This part carries a quarter-turn actuator on the side of a valve, round a horizontal shaft. Heights are from the valve's mounting pad, measured along the shaft.

- Pad: four M12 threads on 158 (vertical) × 40 mm. A round register of 99.95 mm on the shaft axis rises from 1 to 17 mm.
- Shaft seal: its studs end at 77 mm. A fitter must reach the nuts with a spanner and lift them off.
- Actuator: ISO 5211 F12 face (85 mm spigot, four M12 on a 125 circle). Its bore begins 2 mm beyond that face and must take in the whole shaft key, which begins at 122.9 mm.
- Loads: 1,060 N·m about the shaft if the valve jams, and about 45 kg of actuator overhanging.
- Outdoors. 400 a year.

Two parallel faces, joined by two walls with open ends, is what a piece of rectangular tube already is. So it is sawn from 180 × 120 × 8 mm S355 tube and painted; no welding can pull it out of line.

Both faces are milled by 0.5 mm, giving 119 mm of height. The key allows 120.9 mm at most, and 34 mm remains over the stud ends for the nuts. The tube's open ends face up and down, so the spanner enters from either.

The 100 mm and 85 mm registers are bored in one set-up, which puts the actuator on the shaft's axis. Each side wall takes 1,060 N·m / 172 mm = 6.2 kN in its own plane: 4.4 MPa of shear at its shortest, 174 mm. The ends are cut at 9.5°, so the tube is longest at the pad, where the screws lie 158 mm apart.

The model, in CadQuery:

```python
"""Bracket."""

from math import radians, tan
import cadquery as cq

CLEAR = {5: 5.5, 6: 6.6, 8: 9, 10: 11, 12: 13.5, 16: 17.5}
PAD_SCREWS = (158, 40)
REGISTER_D = 100
TUBE_H, TUBE_W, TUBE_WALL, TUBE_R, TUBE_L, TUBE_MITRE = 120, 180, 8, 16, 194, 9.5
FACING = 0.5  # milled off both mounting faces
BRACKET_H, BRACKET_WALL = TUBE_H - 2 * FACING, TUBE_WALL - FACING
F12_CIRCLE = 125
F12_SPIGOT = 85


def rounded_bar(width, height, radius):
    return (
        cq.Workplane(origin=(0, 0, BRACKET_H / 2))
        .box(2 * TUBE_L, width, height)
        .edges("|X")
        .fillet(radius)
    )


flare = BRACKET_H / 2 * tan(radians(TUBE_MITRE))
side = [(TUBE_L / 2 + flare, 0), (TUBE_L / 2 - flare, BRACKET_H)]

tube = rounded_bar(TUBE_W, TUBE_H, TUBE_R).cut(
    rounded_bar(TUBE_W - 2 * TUBE_WALL, TUBE_H - 2 * TUBE_WALL, TUBE_R - TUBE_WALL)
)
envelope = (
    cq.Workplane("XZ")
    .polyline(side + [(-x, z) for x, z in side[::-1]])
    .close()
    .extrude(TUBE_W, both=True)
)
pad_holes = (
    cq.Workplane()
    .circle(REGISTER_D / 2)
    .rarray(*PAD_SCREWS, 2, 2)
    .circle(CLEAR[12] / 2)
    .extrude(BRACKET_WALL)
)
# Holes that straddle the centre lines.
f12_holes = (
    cq.Workplane(origin=(0, 0, BRACKET_H - BRACKET_WALL))
    .circle(F12_SPIGOT / 2)
    .polarArray(F12_CIRCLE / 2, 45, 360, 4)
    .circle(CLEAR[12] / 2)
    .extrude(BRACKET_WALL)
)

result = tube.intersect(envelope).cut(pad_holes).cut(f12_holes)
```
